A small vacuum system has three fixed KF16 connections, and I'd like one stub for all of them: 600 a year.

Two go through the chamber's rear wall, which is 12 mm thick stainless with 19.1 mm holes. Their sealing faces stand 30 mm outside it. One carries a gauge, the other the pump valve. The valve weighs 16 N, acting 125 mm behind the wall until its bracket is fitted. The third stub ends the pump line, where a bent tube of 19 mm outside and 16 mm bore begins 42 mm behind the sealing face.

Each face meets a standard centring ring and O-ring under a KF16 clamp. The pump is small, so nowhere may the bore fall below 16 mm. Joints must be tight under full vacuum, without crevices on the vacuum side that would hold gas. The chamber wall gets warm, up to 75 °C.

The connection itself is standard: a 30 mm flange with a 3 mm rim, a back sloping at 15° for the clamp, and a recess of 17.2 x 2.5 mm for the centring ring. What remains is the tube and how it joins.

The tube is 19 mm outside with a 16 mm bore. It fits the wall's holes and continues the bent tube without a step. At 42 mm overall it passes through the 12 mm wall, ends flush inside and stands 30 mm out. It can then be welded on the vacuum side, which closes the gap round it there. The same length suits the pump line, so one part does for all three.

The valve's weight bends the tube most at its weld, which lies 12 mm further in than the wall's outer face: 16 x (125 + 12) = 2,190 N mm. On 335 mm³ that is 6.5 MPa, far below the 205 at which 304 yields.

Flange and tube are turned from one bar, so no weld lies near the sealing face. The stub is electropolished.

CAD program (CadQuery, mm):

```python
"""Port stub."""

import math
import cadquery as cq

KF_D = 30
KF_RIM = 3
KF_RECESS = 17.2
KF_RECESS_DEPTH = 2.5
KF_TAPER = 15
KF_TUBE, KF_BORE = 19, 16
KF_ROOT = KF_RIM + (KF_D - KF_TUBE) / 2 * math.tan(math.radians(KF_TAPER))
STUB_L = 42


def turned(*points):
    """Revolves an outline of (diameter, z) about z."""
    return (
        cq.Workplane("XZ")
        .polyline([(d / 2, z) for d, z in points])
        .close()
        .revolve(360, (0, 0, 0), (0, 1, 0))
    )


def kf_flange(length):
    """A KF16 flange (ISO 2861) with its face at z = 0 and its tube behind it."""
    return turned((KF_RECESS, 0), (KF_D, 0), (KF_D, -KF_RIM), (KF_TUBE, -KF_ROOT), (KF_TUBE, -length),
                  (KF_BORE, -length), (KF_BORE, -KF_RECESS_DEPTH), (KF_RECESS, -KF_RECESS_DEPTH))


result = kf_flange(STUB_L)
```
